- Stiffens the joint between a line marking robot's frame rail and the socket that holds its push handle.
- Datum: the rail's top face, at the wheel axle. The rail is 25 mm wide and ends 125 mm behind the axle.
- The socket is a 40 mm square aluminium tube leaning 20° rearward. Its outer side is flush with the rail's inner side. Its axis passes the datum height 65 mm behind the axle.
- Load: 150 N forward or rearward at the grip, up to 1,000 mm above the rail: 150 N m per side.
- The frame is welded aluminium and is coated afterwards. It works outdoors.
- One on each side, 240 a year.

The handle's 150 N m tries to rock the socket on a footprint only 43 mm long. A flat plate standing on the rail and lapping the socket's outer side lengthens that footprint to 79 mm.

It is laser-cut from 4.76 mm 5052, which welds to both tubes. If the plate took the whole moment at its foot, the section modulus of 4.76 × 79² / 6 = 4,950 mm³ would give 30 MPa. Annealed 5052 beside the weld still yields at about 65 MPa.

The plate is 110 mm high and narrows to 28 mm. Its front edge starts level with the socket's front and ends 6 mm inside it, which leaves a ledge for the weld. Behind the socket it fills the wedge up to about 89 mm. The top corners are rounded to 6 mm. Being flat, the same piece serves both sides.

CAD program (build123d, mm):

```python
"""Socket gusset, drawn lying flat: x runs forward from the axle, y up from the rail's top face."""

from functools import cache
from build123d import *

THICK = 4.76
GUSSET = [(-123, 0), (-44, 0), (-90, 110, 6), (-118, 110, 6)]


def outline(points):
    """A closed sketch. A corner (x, y, r) is rounded, or chamfered if r is negative."""
    with BuildSketch() as sketch:
        Polygon(*[p[:2] for p in points], align=None)
        for x, y, r in (p for p in points if len(p) > 2):
            corner = sketch.vertices().sort_by_distance((x, y, 0))[0]
            fillet(corner, r) if r > 0 else chamfer(corner, -r)
    return sketch.sketch


def wall(plane, points, t):
    extrude(plane * outline(points), amount=t, dir=plane.z_dir)


@cache
def make_socket_gusset():
    with BuildPart() as part:
        wall(Plane.XY, GUSSET, THICK)
    return part.part


result = make_socket_gusset()
```
